In a robot's wrist, a 12 mm shaft joins a bevel gear to a flat reducer. This part carries the shaft's 6901 bearing (24 mm outside, 6 wide) and lines the reducer up with the joint.

The datum is the face where the reducer bolts on, with depth measured into the wrist head. The head has a 48 mm bore from there inward. The reducer has a 48 mm recess, 2 mm deep, on its side; past that it opens out to 52.2 mm, so the recess has no floor. The reducer's spinning core begins 3 mm out from the datum. The bearing must lie from 0 to 6 mm deep. A bevel pinion passes across the bore: its tooth tips come up to 4.5 mm depth at 22 mm from the axis, and to 7 mm at 15.6 mm.

Tooth forces are about 45 N, at 250 rpm in grease. Thirty a year.

Two bores of 48 mm have to share one centre, so a single 47.96 mm rim spans both: 2 mm in the reducer and 3.5 mm in the head. It stops at 3.5 mm because the pinion's teeth come up to 4.5 mm there. The rim slides into both bores and meets no shoulder in either, so it is bonded into the head's bore with retaining compound, with the plate's outer face 2 mm out from the datum.

The bearing needs 6 mm of depth, which the rim can't give. A boss 29 mm across carries on to 6 mm, inside the pinion's reach, with a 2.5 mm wall round the seat. That is plenty for 45 N.

The seat is 0.01 mm under the bearing's 24 mm and opens towards the gear. On the reducer's side a 2 mm lip with a 20.5 mm hole stops the outer ring and stays 1 mm clear of the spinning core.

Every surface is round about one axis, so the plate is turned from 6061-T6, and rim and seat can be cut true to each other.

The part in CadQuery (millimetres):

```python
"""Wrist bearing plate. Carries the input shaft and pilots the reducer on the wrist head.

The datum, where the reducer bolts on, is y = -13; depth into the head runs along +y.
"""

import cadquery as cq

TIGHT = 0.01
WRIST_GEAR_Y = -13

edge = 0.4  # lead-in chamfer on the outer corners
start = WRIST_GEAR_Y - 2
flange, boss = 47.96 / 2, 29 / 2
bore, seat = 20.5 / 2, (24 - TIGHT) / 2  # 6901

# Half section as (radius, y)
profile = [
    (bore + edge, start),
    (flange - edge, start),
    (flange, start + edge),
    (flange, -9.5 - edge),
    (flange - edge, -9.5),
    (boss, -9.5),
    (boss, -7 - edge),
    (boss - edge, -7),
    (seat + edge, -7),
    (seat, -7 - edge),
    (seat, WRIST_GEAR_Y),
    (bore + edge, WRIST_GEAR_Y),
    (bore, WRIST_GEAR_Y - edge),
    (bore, start + edge),
]

result = cq.Workplane("XY").polyline(profile).close().revolve(360, (0, 0, 0), (0, 1, 0))
```
